This small part ties the top of an evaporator's stand to a corner post of the cabinet, so that the stand can't lean. The stand's side is 3 mm sheet with a 4.8 mm screw hole, 16 mm below its top edge; the post's flat inner face, of 1.5 mm sheet, lies parallel to it at 34.5 mm, and a screwdriver reaches the hole only from inside the stand. At rest the evaporator pulls with about 10 N, level and parallel to both faces, jolts at door sills add to that, and 400 machines a year need one each.

Two parallel faces 34.5 mm apart must be joined, one of them for good and one by a screw. A Z of 2 mm galvanised sheet does both. It is laser cut and bent, then spot welded to the post before painting.

One 26 mm tab hangs down along the stand, and the other rises along the post. Turned opposite ways, neither tab stands behind the other, so the welding electrode reaches the upper one freely. The level part between them is flush with the stand's top.

The lower tab has a 3.2 mm pilot hole for a 4.2 mm tapping screw. The screw cuts its own thread, so nobody has to hold a nut in the gap behind.

The stay is 32 mm wide because the pull runs along its width: 10 N × 34.5 mm / 341 mm³ is about 1 MPa of bending, which leaves plenty for jolts.

The model, in build123d:

```python
"""Stand stay. Spot welded inside the wide front post; it holds the top of the evaporator's stand, at y = 0"""

from build123d import *

CUT = Mode.SUBTRACT
PILOT = 3.2
WIDTH = 710
SIDE = WIDTH / 2
SHEET = 1.5
BRACKET_T = 2
CASTOR_H, BASE_H = 105, 45
DECK = CASTOR_H + BASE_H
EVAP_Y = 251
EVAP_Z = 715
EVAP_STUDS = (-100, 140)
STAND_W = 136
STAND_H = EVAP_Z + EVAP_STUDS[1] + 30 - DECK
STAY_W, STAY_TAB, STAY_SCREW = 32, 26, (-22, STAND_H - 16)


def outline(*points):
    """A closed outline through (x, y) or (x, y, corner radius)."""
    with BuildSketch() as sketch:
        with BuildLine():
            Polyline(*[p[:2] for p in points], close=True)
        make_face()
        for p in points:
            if len(p) > 2:
                fillet(sketch.vertices().sort_by_distance((*p[:2], 0))[0], p[2])
    return sketch.sketch


def folded(t, *line):
    """The section of a sheet that lies to the left of the line, bent to an inside radius of one thickness."""
    points = [Vector(p) for p in line]
    lefts = [(b - a).normalized().rotate(Axis.Z, 90) for a, b in zip(points, points[1:])]
    face, back = [], []
    for p, before, after in zip(points, [lefts[0], *lefts], [*lefts, lefts[-1]]):
        q, turn = p + (before + after) * (t / (1 + before.dot(after))), before.cross(after).Z
        on_face, on_back = ((), ()) if abs(turn) < 1e-6 else ((2 * t,), (t,)) if turn > 0 else ((t,), (2 * t,))
        face.append((p.X, p.Y, *on_face))
        back.append((q.X, q.Y, *on_back))
    return outline(*face, *back[::-1])


def prism(sketch, plane, start, end, mode=Mode.ADD):
    extrude(plane.offset(start) * sketch, end - start, dir=plane.z_dir, mode=mode)


def circles(d, spots=((0, 0),), bore=0):
    with BuildSketch() as sketch:
        with Locations(*[s[:2] for s in spots]):
            Circle(d / 2)
            if bore:
                Circle(bore / 2, mode=CUT)
    return sketch.sketch


def holes(d, spots, plane=Plane.XY, start=-5, end=5):
    prism(circles(d, spots), plane, start, end, CUT)


gap, rise = SIDE - SHEET - EVAP_Y - STAND_W / 2, STAND_H - STAY_SCREW[1]
with BuildPart() as p:
    prism(folded(BRACKET_T, (gap / 2, rise), (0, rise), (0, rise - STAY_TAB)), Plane.YZ, -STAY_W / 2, STAY_W / 2)
    prism(folded(BRACKET_T, (gap / 2, rise - BRACKET_T), (gap, rise - BRACKET_T), (gap, rise + STAY_TAB)), Plane.YZ, -STAY_W / 2, STAY_W / 2)
    holes(PILOT, [(0, 0)], Plane.XZ)

result = p.part
```
